Over a welding robot's elbow, a rigid guide carries a 12 mm welding cable and a 6 mm argon hose forward to a plug-in torch coupling. Take the guide's rear end as datum, x forward and z up. The supply enters there heading 27° downward, and the coupling's shoulder lies at x = 606, z = -57, heading 18° upward. The bought coupling slips over a 28 mm round end and has a 23.5 mm tail inside it. A steel post meets the guide from below at x = 24, and a steel brace at x = 217, z = -94; both are to be joined permanently. A person may pull down on the coupling with 150 N. Spatter falls on it, and 400 are made a year.

The coupling's two diameters point to a 28 × 2 mm tube: its 24 mm bore takes the tail and leaves room for the cable and hose. Mild steel S235 welds readily to the post and brace, and stands spatter.

The direction changes by 27 + 18 = 45°. I make that in one bend of 560 mm radius, so that cable and hose can be pulled through without catching. So wide a radius is rolled, not bent round a former. A straight of 110 mm at the rear takes the post, and one of 85 mm at the front takes the coupling.

The worst section is at the brace, 389 mm behind the coupling's shoulder. There 150 N gives 58 N m, and 58,000/992 mm³ is 59 MPa, a quarter of the yield. The overhang bends by about 1 mm.

The tube is about 635 mm long along its centreline, and is painted after welding.

The part in CadQuery (millimetres):

```python
"""Boom. The origin lies on the elbow's pivot axis; the rear end, which is the datum above, is at x = -104, y = 40, z = 486."""

import math
import cadquery as cq

BOOM_Y = 40
BOOM_D = 28
BOOM_WALL = 2
BOOM_START, BOOM_FALL, BOOM_RISE, BOOM_R, BOOM_STRAIGHTS = (-104, 486), 27, 18, 560, (110, 85)
BOOM_0 = cq.Vector(*BOOM_START)  # path points are (x, z)


def heading(angle):
    return cq.Vector(math.cos(math.radians(angle)), math.sin(math.radians(angle)))


BOOM_1 = BOOM_0 + heading(-BOOM_FALL) * BOOM_STRAIGHTS[0]
BOOM_CENTRE = BOOM_1 + heading(90 - BOOM_FALL) * BOOM_R


def on_boom(angle):
    return BOOM_CENTRE - heading(90 + angle) * BOOM_R


BOOM_END = on_boom(BOOM_RISE) + heading(BOOM_RISE) * BOOM_STRAIGHTS[1]

path = (
    cq.Workplane("XZ", origin=(0, BOOM_Y, 0))
    .moveTo(BOOM_0.x, BOOM_0.y)
    .lineTo(BOOM_1.x, BOOM_1.y)
    .threePointArc(on_boom(0), on_boom(BOOM_RISE))
    .lineTo(BOOM_END.x, BOOM_END.y)
    .wire()
)

start = heading(-BOOM_FALL)
boom = (
    cq.Workplane(
        cq.Plane(
            origin=(BOOM_0.x, BOOM_Y, BOOM_0.y),
            xDir=(0, 1, 0),
            normal=(start.x, 0, start.y),
        )
    )
    .circle(BOOM_D / 2)
    .circle(BOOM_D / 2 - BOOM_WALL)
    .sweep(path)
)

result = boom
```
